This is the fixed half of a robot's elbow, visible as a dark drum between the two arm covers. Put the origin at the joint, x along its axis, z up the upper arm.

An 8 mm steel pin turns in two bronze bushes, 8 × 12 × 20 mm, whose outer ends are at x = ±21.5. Forearm plates turn outside x = ±22. From above comes a 5 mm aluminium plate, 30 mm wide, in the plane x = 0; it ends at z = 13 and has 3 mm holes at y ±9, z 20. A push rod, 2 mm thick and 6 mm wide with a 9 mm eye, runs down at x = 18.8 to 20.8, always parallel to z, to a crank pin 15 mm from the axis. The pin, 4 mm thick, ends at x = 16. It starts at 45° between +y and +z and swings 90° toward −z. The rod pulls or pushes with up to 151 N. The covers leave room for a drum of 65 mm diameter, and above it for 62 mm across up to z = 37. Two per robot, 80 a year.

Bearings, rod channel and visible drum share very little space, so I print them as one PA12 piece, 61 mm in diameter and 43 mm wide. Printed bores aren't accurate enough for bushes, so this one is reamed through to 11.92 mm; both bushes press in on one line.

The end faces are recessed 3.5 mm, to x = ±18, with an opening toward the top. The push rod moves in that recess. An arc-shaped groove, 6 mm wide and 2.8 mm deep, lets the crank pin run on past the rod. The floor beside it then keeps the rod from sliding off.

A solid block on top rises to z = 36 and takes the arm's plate in a slot of 5.3 mm. Two tapping screws cross slot and plate at z = 20, with their heads sunk. Two fine grooves round the drum are styling, and it is painted black.

CAD program (OpenSCAD, mm):

```openscad
// Elbow barrel.

$fn = 192;
eps = 0.01;

SIDES = [1, -1];  // the ends toward +x and -x
ELBOW = [0, 90];
BARREL_D = 61;
BARREL_W = 43;
BARREL_SEAM = 14;
GROOVE = 0.8;
BUSH = [8, 12, 20];
CRANK = 15;
UPPER_T = 5;
UPPER_SLOT = UPPER_T + 0.3;
PILOT = 2.3;  // for tapping screws
BARREL_SCREWS = [for (y = [-9, 9]) [0, y, 20]];
BARREL_FLOOR = 18;
CRANK_END = 16;
CHAMFER = 0.8;
LEAD_IN = 0.6;

r = BARREL_D / 2;
half = BARREL_W / 2;
bore_d = BUSH[1] - 0.08;

// A rod along x, toward +x or -x.
module rod(point, way, d, length) {
    translate(point)
        rotate([0, 90 * way, 0])
            cylinder(d = d, h = length);
}

function polar(radius, a) = radius * [cos(a), sin(a)];

module arc_slot(radius, width, first, last, n = 48) {
    sweep = last - first;
    polygon(concat(
        [for (i = [1 : n - 1]) polar(radius + width / 2, first + sweep * i / n)],
        [for (i = [0 : n]) polar(radius, last) + polar(width / 2, last + 180 * i / n)],
        [for (i = [1 : n - 1]) polar(radius - width / 2, last - sweep * i / n)],
        [for (i = [0 : n]) polar(radius, first) + polar(width / 2, first + 180 + 180 * i / n)]
    ));
}

module drum() {
    rotate([0, 90, 0])
        rotate_extrude()
            polygon([
                [0, -half],
                [r - CHAMFER, -half],
                [r, -half + CHAMFER],
                for (x = [-BARREL_SEAM, BARREL_SEAM])
                    each [[r, x - GROOVE], [r - GROOVE, x], [r, x + GROOVE]],
                [r, half - CHAMFER],
                [r - CHAMFER, half],
                [0, half]
            ]);
}

module end_pocket(s) {
    rod([s * BARREL_FLOOR, 0, 0], s, BARREL_D - 7, 5);
    translate([s > 0 ? BARREL_FLOOR : -half - eps, -2, 0])
        cube([half - BARREL_FLOOR + eps, 20 + 1 + 2, 40]);
    translate([s * (BARREL_FLOOR + eps), 0, 0])
        rotate([0, -90 * s, 0])
            cylinder(r1 = bore_d / 2 + LEAD_IN + eps, r2 = bore_d / 2, h = LEAD_IN + eps);
}

difference() {
    union() {
        drum();
        translate([-(BARREL_W - 1.6) / 2, -21, 0])
            cube([BARREL_W - 1.6, 42, 36]);
    }

    for (s = SIDES)
        end_pocket(s);

    rod([-BARREL_FLOOR - eps, 0, 0], 1, bore_d, 2 * (BARREL_FLOOR + eps));

    translate([CRANK_END - 0.8, 0, 0])
        rotate([90, 0, 90])
            linear_extrude(BARREL_FLOOR - CRANK_END + 0.8 + eps)
                arc_slot(CRANK, 6, 40 - ELBOW[1], 50);

    for (a = [90, 135, 180, 225])
        rotate([a, 0, 0])
            rod([-half - eps, 0, 18], 1, 11, BARREL_W + 2 * eps);

    translate([-UPPER_SLOT / 2, -15.3, 13])
        cube([UPPER_SLOT, 2 * 15.3, 40 - 13]);

    for (p = BARREL_SCREWS) {
        rod(p, 1, PILOT, 12);
        rod(p, -1, 3.2, half);
        rod(p - [6.5, 0, 0], -1, 6.4, half);
    }
}
```
